Behind the rack of an air-driven rotary actuator, a pad must carry the teeth's sideways push, up to 2.9 kN on one pad, into an anodised bore of 100 mm while sliding 67 mm at an average of 165 mm/s in grease, at 0 to 60 °C. It sits on the rack's flat back, 46 mm from the bore's axis, held by two 3 mm pins 24 mm apart along the bore that stand 2.5 mm proud, and it works beside wear rings of 99.75 mm diameter that should touch the bore at the same time. The flat leaves 42 mm of length and 36 mm of width for each pad, and 6,000 are needed a year.

Greased acetal slides well on hard anodising, and at 6,000 a year a small mould makes the curved back without machining. A pad of 40 x 32 mm fits the flat and brings the pressure to 2,900 / (40 x 32) = 2.3 MPa.

The back is curved to 99.75 mm, the same as the wear rings, so pad and rings share the load. That makes the pad 3.9 mm thick along its middle and about 1.2 mm at its long edges.

Two 3 mm holes go right through. The pins end about 1.4 mm below the running surface, so they won't be the first metal to touch the bore as the pad wears: the rack's back edges clear it by only about 0.5 mm. The sides have 1 degree of draft and the corners a 3 mm radius. The flat face is the mould's parting face, which keeps any flash off the running side.

The part in build123d (millimetres):

```python
"""Slider. Its flat face on z = 0, its back curved to the bore."""

from build123d import *

BORE = 100
RACK_BACK = 46
SLIDER_LENGTH = 40
SLIDER_WIDTH = 32
GUIDE_DIA = BORE - 0.25  # over sliders and wear rings alike, so that they touch the bore together; the play suits moulded sliders in an anodised bore
SLIDER_DRAFT = 1
PIN_DIA = 3
PIN_PITCH = 24
SLIDER_PINS = [(-PIN_PITCH / 2, 0), (PIN_PITCH / 2, 0)]

with BuildPart() as slider:
    with BuildSketch():
        RectangleRounded(SLIDER_LENGTH, SLIDER_WIDTH, PIN_DIA)
    extrude(amount=BORE / 2 - RACK_BACK, taper=SLIDER_DRAFT)
    with Locations((0, 0, -RACK_BACK)):
        Cylinder(GUIDE_DIA / 2, 2 * SLIDER_LENGTH, rotation=(0, 90, 0), mode=Mode.INTERSECT)
    with Locations(*SLIDER_PINS):
        Hole(PIN_DIA / 2)

result = slider.part
```
